Each rotor of a toy hexacopter needs one piece that holds its motor and shaft bearings in line. Datum: rotor axis on the airframe's seam, z up, +x outboard.

- Two bushes 3 x 5 x 3 mm: one from z -2.7 up, one ending at z 19.5. Hubs turn 0.2 mm beyond each.
- Motor 8.5 x 20 mm, shaft down, at x -13.94, front face at z -2. Its wires leave the top and must reach the arm below, on the inboard side.
- Lower shell: 3.2 mm sockets at (15.5, 0) and (-13.94, ±7), floors at z -5.3; 1.4 x 6 screws from below, heads at z -8.4. A rib under the motor's inboard rim, top at z -2.2, keeps the motor from sliding out.
- Upper shell: 0.9 mm thick, top at z 12.5. Its opening is 23.2 mm round about the rotor axis and runs on inboard for the motor: 11.35 mm round about the motor's axis, narrowing to 5.7 mm round about x -18.04.
- Guard: 1.7 x 6 screw from above at (15.5, 0), head at z 14.1.
- Blades sweep above z 22.9.

Full load is 0.54 N lift and 6 mN m. The motor gets warm. 600,000 a year.

The distance between motor and shaft sets the gear mesh, so both seats belong in one moulding. ABS shrinks little and evenly, and is stiff enough.

A 0.9 mm plate fills the shell's opening. Through it run a 7.2 mm shaft tube and a motor tower, both drafted away from the plate. The bushes press into 4.95 mm seats at the tube's ends, against shoulders, with 19.2 mm between their middles.

Four crush ribs, 8.41 mm across, grip the 8.5 mm can, so the rest of the seat can have draft. The tower stops at z 4, leaving the can's front 6 mm in free air, and its cap has four vent slots. A channel on the inboard side brings the wires down. The tower's top at z 21.8 stays about 1 mm below the blades.

Three 3 mm posts stand in the shell's sockets. The outboard one takes a screw at each end, so it also anchors the guard.

The model, in build123d:

```python
"""Carrier."""

import math
from build123d import *

WALL = 0.9
LEAD_IN = 0.3  # chamfer on bosses, pegs and sockets
DRAFT = 0.6  # degrees, on bosses, ribs and sockets
POD_TOP = 12.5
POD_LOW = 7.5
SMALL_PILOT = 1.1
LARGE_PILOT = 1.35
LONG = 6
PLAY = 0.2  # on the diameter of pegs and spigots
MODULE = 0.4
PINION_TEETH = 10
GEAR_TEETH = 60
MESH_SET = 0.06  # the seats stand closer by the bearings' play, which the tooth force takes up
MOTOR_X = MESH_SET - MODULE * (PINION_TEETH + GEAR_TEETH) / 2
MOTOR_D = 8.5
MOTOR_L = 20
MOTOR_Z = -2  # front face
GRIP = 0.05  # interference of a press fit in plastic
BUSH_D, BUSH_L, BUSH_PROUD = 5, 3, 0.2  # sintered bush 3 x 5 x 3 to ISO 2795
TUBE_LOW, TUBE_TOP, TUBE_D, TUBE_BORE = -2.5, 19.3, 7.2, 4.5
TOWER_D, TOWER_TOP = 11, 21.8
TOWER_LOW, CHANNEL_W, CHANNEL_OUT, WIRE_NOTCH = 4, 2.8, 5.5, 6.5  # the can's front end stands free to cool; way of its wires
CRUSH_RIBS, CRUSH_W, CRUSH = 4, 0.5, 0.09  # ribs without draft that grip the motor, and their interference
CAP_SLOT_R, CAP_SLOT_W, CAP_SLOT_ARC = 3.1, 1.1, 40
PLATE_D, PLATE_Z = 22.8, POD_TOP - WALL  # the carrier's pierced plate, flush with the pod
PLATE_SLOTS = [(34, 26), (90, 26)]  # bearing and arc, to each side
PLATE_SLOT_R, PLATE_SLOT_W, PLATE_WINDOW, PLATE_WINDOW_D = 8.3, 2, 137, 4.4
TIP_X = 15.5
POSTS = [(TIP_X, 0), (MOTOR_X, 7), (MOTOR_X, -7)]
POST_D, POST_Z, POST_RIB_Z = 3, -5.3, 7.5
COVER_T = 0.9
GUARD_SEAT = 1.6
LOW = (Align.CENTER, Align.CENTER, Align.MIN)
TAPER = math.tan(math.radians(DRAFT))


def polar(r, angle):
    return r * math.cos(math.radians(angle)), r * math.sin(math.radians(angle))


def boss(d, free, root):
    """A drafted post, d across at its free end."""
    return Solid.make_cone(d / 2, d / 2 + abs(root - free) * TAPER, abs(root - free), Plane((0, 0, free), z_dir=(0, 0, math.copysign(1, root - free))))


def rod(d, z0, z1):
    return Solid.make_cylinder(d / 2, abs(z1 - z0), Plane((0, 0, min(z0, z1))))


def peg(d, free, root):
    """A boss whose free end has a lead-in."""
    post = boss(d, free, root)
    return post.chamfer(LEAD_IN, None, [min(post.edges().filter_by(GeomType.CIRCLE), key=lambda e: abs(e.center().Z - free))])


def rib(length, thick, free, root):
    """A drafted rib along x, so thick at its free edge."""
    grow = 2 * abs(root - free) * TAPER
    return Solid.make_loft([Wire.make_rect(length + more, thick + more, Plane.XY.offset(z)) for z, more in ((free, 0), (root, grow))], ruled=True)


def tower_plan(grow):
    """The motor's tower, drawn out inboard for its wire channel; grow 0 is the room inside."""
    big, small, apart = (MOTOR_D - GRIP) / 2, CHANNEL_W / 2, CHANNEL_OUT - CHANNEL_W / 2
    touch = 90 + math.degrees(math.asin((big - small) / apart))
    with BuildSketch() as plan:
        with BuildLine(Location((MOTOR_X, 0))):
            can = CenterArc((0, 0), big + grow, -touch, 2 * touch)
            channel = CenterArc((-apart, 0), small + grow, touch, 360 - 2 * touch)
            Line(can @ 1, channel @ 0)
            Line(channel @ 1, can @ 0)
        make_face()
    return plan.sketch


TOWER_WALL = (TOWER_D - MOTOR_D) / 2
LOWER_BUSH_Z = TUBE_LOW - BUSH_PROUD
UPPER_BUSH_Z = TUBE_TOP + BUSH_PROUD - BUSH_L
MOTOR_REAR = MOTOR_Z + MOTOR_L


def motor_seat():
    """The drafted room of motor and wires, less the ribs that grip the can."""
    with BuildPart() as ribs:
        with Locations((MOTOR_X, 0)):
            with PolarLocations(MOTOR_D / 2, CRUSH_RIBS, 180 / CRUSH_RIBS):
                add(rib(2, CRUSH_W, TOWER_LOW, MOTOR_REAR))
        with Locations((MOTOR_X, 0, TOWER_LOW)):
            Cylinder((MOTOR_D - CRUSH) / 2, MOTOR_L, align=LOW, mode=Mode.SUBTRACT)
            Cone(MOTOR_D / 2 + 0.4, MOTOR_D / 2 - 0.1, 1, align=LOW, mode=Mode.SUBTRACT)
    with BuildPart() as seat:
        extrude(tower_plan(PLAY / 2 + (MOTOR_REAR - TOWER_LOW) * TAPER).moved(Location((0, 0, TOWER_LOW))), amount=MOTOR_REAR - TOWER_LOW, taper=DRAFT)
        add(ribs.part, mode=Mode.SUBTRACT)
    return seat.part


with BuildPart() as tower:
    extrude(tower_plan(TOWER_WALL).moved(Location((0, 0, PLATE_Z))), amount=TOWER_TOP - PLATE_Z, taper=DRAFT)
    fillet(tower.edges().group_by(Axis.Z)[-1], 0.5)
with BuildPart() as carrier:
    with BuildSketch(Plane.XY.offset(PLATE_Z)):
        Circle(PLATE_D / 2)
        for bearing, arc in PLATE_SLOTS:
            for hand in (1, -1):
                SlotArc(Edge.make_circle(PLATE_SLOT_R, start_angle=hand * bearing - arc / 2, end_angle=hand * bearing + arc / 2), PLATE_SLOT_W, mode=Mode.SUBTRACT)
        with Locations(*[polar(PLATE_SLOT_R - 0.4, hand * PLATE_WINDOW) for hand in (1, -1)]):
            Circle(PLATE_WINDOW_D / 2, mode=Mode.SUBTRACT)
    extrude(amount=WALL)
    chamfer(carrier.edges().group_by(Axis.Z)[-1].sort_by(SortBy.LENGTH)[-1], LEAD_IN)
    # shaft tube and motor tower, drafted both ways from the plate
    for end in (TUBE_LOW, TUBE_TOP):
        add(Solid.make_cone(TUBE_D / 2, TUBE_D / 2 - abs(end - PLATE_Z) * TAPER, abs(end - PLATE_Z), Plane((0, 0, PLATE_Z), z_dir=(0, 0, math.copysign(1, end - PLATE_Z)))))
    add(tower.part)
    extrude(tower_plan(TOWER_WALL).moved(Location((0, 0, PLATE_Z))), amount=TOWER_LOW - PLATE_Z, taper=DRAFT)
    with Locations(*POSTS):
        add(peg(POST_D, POST_Z, PLATE_Z))
    with Locations((TIP_X / 2 + 1, 0)):
        add(rib(TIP_X - 3, WALL, POST_RIB_Z, PLATE_Z))
    with Locations((MOTOR_X / 2 + 0.8, 0)):
        add(rib(-MOTOR_X - 7.6, WALL, TOWER_LOW, PLATE_Z))
    with Locations(*[(x, math.copysign(TOWER_D / 2 + 0.3, y)) for x, y in POSTS[1:]]):
        add(rib(1.8, 1.8, TOWER_LOW, PLATE_Z))
    # bush seats: each bush is trapped between its shoulder and a hub
    add(boss(TUBE_BORE - 0.2, UPPER_BUSH_Z, LOWER_BUSH_Z + BUSH_L), mode=Mode.SUBTRACT)
    for z in (LOWER_BUSH_Z, UPPER_BUSH_Z):
        add(rod(BUSH_D - GRIP, z, z + BUSH_L), mode=Mode.SUBTRACT)
    with Locations((0, 0, TUBE_LOW), Location((0, 0, TUBE_TOP), (180, 0, 0))):
        Cone(BUSH_D / 2 + 0.2, BUSH_D / 2 - 0.1, 0.3, align=LOW, mode=Mode.SUBTRACT)
    # motor seat with its shoulder, wire channel and vented cap
    add(motor_seat(), mode=Mode.SUBTRACT)
    extrude(tower_plan(-0.1).moved(Location((0, 0, MOTOR_REAR))), amount=TOWER_TOP - WALL - MOTOR_REAR, taper=DRAFT, mode=Mode.SUBTRACT)
    with Locations((MOTOR_X, 0)):  # stops for the motor's rear rim
        with PolarLocations(MOTOR_D / 2 - 0.2, CRUSH_RIBS, 180 / CRUSH_RIBS):
            add(rib(1.2, WALL, MOTOR_REAR, TOWER_TOP - WALL))
    with BuildSketch(Plane.XY.offset(WIRE_NOTCH)):  # notch that lets the wires into the arm
        with Locations((MOTOR_X - CHANNEL_OUT, 0)):
            Rectangle(CHANNEL_W + 0.6, CHANNEL_W + 0.6, rotation=45)
    extrude(amount=TOWER_LOW - WIRE_NOTCH - 1, taper=-DRAFT, mode=Mode.SUBTRACT)
    with BuildSketch(Plane.XY.offset(TOWER_TOP)):
        with Locations((MOTOR_X, 0)):
            with PolarLocations(0, 4):
                SlotArc(Edge.make_circle(CAP_SLOT_R, start_angle=-CAP_SLOT_ARC / 2, end_angle=CAP_SLOT_ARC / 2), CAP_SLOT_W)
    extrude(amount=-WALL, taper=-DRAFT, mode=Mode.SUBTRACT)
    with Locations(*POSTS):
        add(boss(SMALL_PILOT - 0.04, -POD_LOW - COVER_T + LONG + 0.8, POST_Z), mode=Mode.SUBTRACT)
    with Locations(POSTS[0]):
        add(boss(LARGE_PILOT - 0.04, POD_TOP + GUARD_SEAT - LONG - 0.8, PLATE_Z), mode=Mode.SUBTRACT)

result = carrier.part
```
